We need the outer wall of a driverless stacker's body: nose and both sides, with the chassis plates welded inside. x runs back, y from the centre line, z from the floor.

- Chassis plates: 790 mm wide.
- Mast rails: outer faces at y ±300, fronts at x 700. Each brings up to 6 kN m into the body.
- Bumper tabs: inner faces at y ±401.6, M8 screws at x 241 and 364, z 99. Its lead enters on the +y side at x 380, z 130, through a grommet for a 20 hole.
- Battery, 216 × 640 × 560: slides out sideways, centred on x 524, from z 216.
- Plastic cover above: rim through x, z (125, 314), (192, 346), (235, 860). Its nose is bowed to 1,250 with the apex at x 5, and has corner facets at 40° to the front.
- Scanner, 50 wide: on the centre line, z 103 to 173. Guard screws M5 at y ±56, z 104 and 196.
- Sounders, 56 across: x 298, z 795.

Keep 40 mm off the floor. 300 a year.

The wall has to carry mast moment as well as close the body, so I make it from one 5 mm S235 plate without a joint at the nose. It is laser cut, bent six times at 10 mm inside radius, and rolled to 1,250 mm across the front. Flat facets at the corners continue those of the cover and need only brake bends.

At the back both ends turn in at x 700 to 705 and stop on the rails' outer faces, where they are welded. That lets the skirt close a box with the rail.

It stands from z 50 to 880. The front is cut down to 312, which leaves a 2 mm seam under the cover. The battery opening is 246 wide, 30 mm more than the battery, and its sill lies at 210. It is open at the top, so a column 60 mm long remains beside the mast.

Four slots in each side are vents. The scanner's window is 54 wide.

CAD program (CadQuery, mm):

```python
"""Skirt. One plate wraps the front and both sides, and turns in to the mast."""

import math
import cadquery as cq

CLEAR = {3: 3.4, 4: 4.5, 5: 5.5, 6: 6.6, 8: 9, 10: 11, 12: 13.5, 16: 16.5}  # clearance holes


def span(u0, u1, v0, v1):
    """The corners of a rectangle."""
    return [(u0, v0), (u1, v0), (u1, v1), (u0, v1)]


def grid(us, vs):
    return [(u, v) for u in us for v in vs]


def tan(degrees):
    return math.tan(math.radians(degrees))


def pair(v):
    return -v, v


HALF = 400  # half of the body's width
SKIRT_T, SKIRT_BEND, SKIRT_BOTTOM = 5, 10, 50
NOSE_X, NOSE_R, NOSE_ARC = 5, 1250, 12  # the bowed front: its apex, radius and half angle
CREASE_Y, FACET = 313, 40  # where the corner facets begin, and their angle
TAIL_X, TAIL_Z = 705, 880
SHOULDER_Z, TOP_Z = 866, 925
SKIRT_EDGE = [(126, 312), (194, 344), (236, 850), (266, SHOULDER_Z)]  # x, z of the edge that the white covers meet
DOOR_X = (399, 645)
SILL_Z = 210
VENT_AT, VENT_STEP, VENT_SIZE, VENT_ANGLE = (251, 388), (33, 8), (52, 8), 60
VENTS = [(VENT_AT[0] + k * VENT_STEP[0], VENT_AT[1] + k * VENT_STEP[1]) for k in range(4)]
SOUNDER_AT, SOUNDER_D = (298, 795), 56
SKIRT_HOLE = 20
OUTER_Y = 300
EDGE_WAY = (380, 130)
TAB_SCREWS = grid((241, 364), [99])
GUARD_SLOT = (138, 180)
GUARD_SCREWS = grid(pair(56), (104, 196))
SCANNER_AT = (-4, 103)
SCANNER_W = 50

# Corners of the skirt's outer face
bow_x = NOSE_X + NOSE_R * (1 - math.cos(math.radians(NOSE_ARC)))
bow_y = NOSE_R * math.sin(math.radians(NOSE_ARC))
crease_x = bow_x + (CREASE_Y - bow_y) * tan(NOSE_ARC)
facet_x = crease_x + (HALF - CREASE_Y) * tan(FACET)

# The bent plate, first as a closed tube, then opened at the tail
skirt = (
    cq.Workplane("XY", origin=(0, 0, SKIRT_BOTTOM))
    .moveTo(TAIL_X, HALF)
    .lineTo(facet_x, HALF)
    .lineTo(crease_x, CREASE_Y)
    .lineTo(bow_x, bow_y)
    .threePointArc((NOSE_X, 0), (bow_x, -bow_y))
    .lineTo(crease_x, -CREASE_Y)
    .lineTo(facet_x, -HALF)
    .lineTo(TAIL_X, -HALF)
    .close()
    .extrude(TAIL_Z - SKIRT_BOTTOM)
    .edges("|Z")
    .filter(lambda e: abs(e.Center().y) > CREASE_Y - 1)
    .fillet(SKIRT_BEND + SKIRT_T)
    .faces("|Z")
    .shell(-SKIRT_T)
)
skirt = skirt.cut(
    cq.Workplane("XY").center(TAIL_X, 0).rect(4 * SKIRT_T, 2 * OUTER_Y).extrude(TOP_Z)
)

# The upper edge and the doorways
skirt = skirt.cut(
    cq.Workplane("XZ")
    .polyline([
        (0, SKIRT_EDGE[0][1]), *SKIRT_EDGE, (DOOR_X[0], SHOULDER_Z), (DOOR_X[0], SILL_Z),
        (DOOR_X[1], SILL_Z), (DOOR_X[1], TOP_Z), (0, TOP_Z),
    ])
    .close()
    .extrude(HALF, both=True)
)

# Vents, sounder and tab screws, through both sides
skirt = (
    skirt
    .cut(cq.Workplane("XZ").pushPoints(VENTS).slot2D(*VENT_SIZE, VENT_ANGLE).extrude(HALF, both=True))
    .cut(cq.Workplane("XZ").pushPoints([SOUNDER_AT]).circle((SOUNDER_D + 0.5) / 2).extrude(HALF, both=True))
    .cut(cq.Workplane("XZ").pushPoints(TAB_SCREWS).circle(CLEAR[8] / 2).extrude(HALF, both=True))
)

# The scanner's window
skirt = skirt.cut(
    cq.Workplane("YZ")
    .polyline(span(*pair(SCANNER_W / 2 + 2), SCANNER_AT[1] - 2, GUARD_SLOT[1]))
    .close()
    .extrude(20)
)

# Guard screws on the skirt's bowed front, square to it
for y, z in GUARD_SCREWS:
    way = cq.Vector(math.sqrt(NOSE_R ** 2 - y * y), -y, 0).normalized()
    at = cq.Vector(NOSE_X + NOSE_R, 0, z) - way * NOSE_R
    skirt = skirt.cut(
        cq.Workplane(cq.Plane(at, (0, 0, 1), way)).circle(CLEAR[5] / 2).extrude(SKIRT_T + 1, both=True)
    )

skirt = skirt.cut(
    cq.Workplane("XZ", origin=(EDGE_WAY[0], HALF, EDGE_WAY[1])).circle(SKIRT_HOLE / 2).extrude(SKIRT_T, both=True)
)

result = skirt
```
